Behind a robot's connector plate, a small circuit board that feeds the encoders from back-up cells needs a firm support inside a closed, dry box; 150 a year. The board is 56 × 44 mm with 3.2 mm holes on 48 × 36 mm, and must lie level, square to the plate, with its near edge about 24 mm behind it. The plate has two M4 threads 36 mm apart, 16 mm below its mid-height; the plugs above reach down to 6.5 mm below mid-height, and the whole assembly goes in through a window whose lower edge is 32 mm below it, so the support must fit between the two.

Only a few grams rest on it, so stiffness against shaking and room for threads matter more than strength. One L of folded sheet steel does it: a short foot on the plate and a level shelf behind.

The foot starts 9 mm below mid-height, clear of the plugs. The shelf's underside is at 29.5 mm, which leaves 2.5 mm to the window's edge when the plate is fitted. The shelf is 60 mm wide and reaches 72 mm back, so the board has metal under it all round.

I choose 3.04 mm sheet because four M3 threads tapped straight through it get six turns each, and no nuts are needed under the shelf, where 2.5 mm is too little for them. The two M4 holes sit far enough from the bend for the screw heads to lie flat. It is laser cut, tumbled and zinc plated.

CAD program (OpenSCAD, mm):

```openscad
// Battery tray. y points down from the plate's mid-height, and z out of the box from the plate's back; x = 0 is midway between the M4 holes.

$fn = 96;
eps = 0.5;

CLEAR_M4 = 4.5;
BOARD_THREAD = 3;

TRAY_T = 3.04;
TRAY_Y = 28;
TRAY_START = 9;
TRAY_END = -72;
TRAY_RADIUS = 3.2;
TRAY_LENGTH = 60;
TRAY_BOLTS = [for (x = [-18, 18]) [x, 16]];
BOARD_HOLES = [48, 36];
BOARD_AT = [0, TRAY_Y - TRAY_T / 2, -46];
BOARD_BOLTS = [for (x = [-1, 1], y = [-1, 1]) [x * BOARD_HOLES[0] / 2, y * BOARD_HOLES[1] / 2]];

function arc(centre, r, from, to, steps = $fn / 4) =
    [for (i = [0:steps]) let (a = from + (to - from) * i / steps) centre + r * [cos(a), sin(a)]];

// Drilled holes.
module holes(at, d, depth) {
    for (p = at)
        translate([p[0], p[1], -depth - eps])
            cylinder(d = d, h = depth + 2 * eps);
}

// Sheet bent along x.
module folded(start, end, y, thickness, radius, length) {
    outside = y + thickness / 2;
    inside = y - thickness / 2;
    outer_radius = radius + thickness;
    centre = [outside - outer_radius, -outer_radius];

    rotate([90, 0, 90])
        linear_extrude(length, center = true)
            polygon(concat(
                [[start, -thickness], [start, 0]],
                arc(centre, outer_radius, 90, 0),
                [[outside, end], [inside, end]],
                arc(centre, radius, 0, 90)
            ));
}

module battery_tray() {
    difference() {
        folded(TRAY_START, TRAY_END, TRAY_Y, TRAY_T, TRAY_RADIUS, TRAY_LENGTH);
        holes(TRAY_BOLTS, CLEAR_M4, TRAY_T);
        translate(BOARD_AT)
            rotate([90, 0, 0])
                holes(BOARD_BOLTS, BOARD_THREAD, TRAY_T);
    }
}

battery_tray();
```
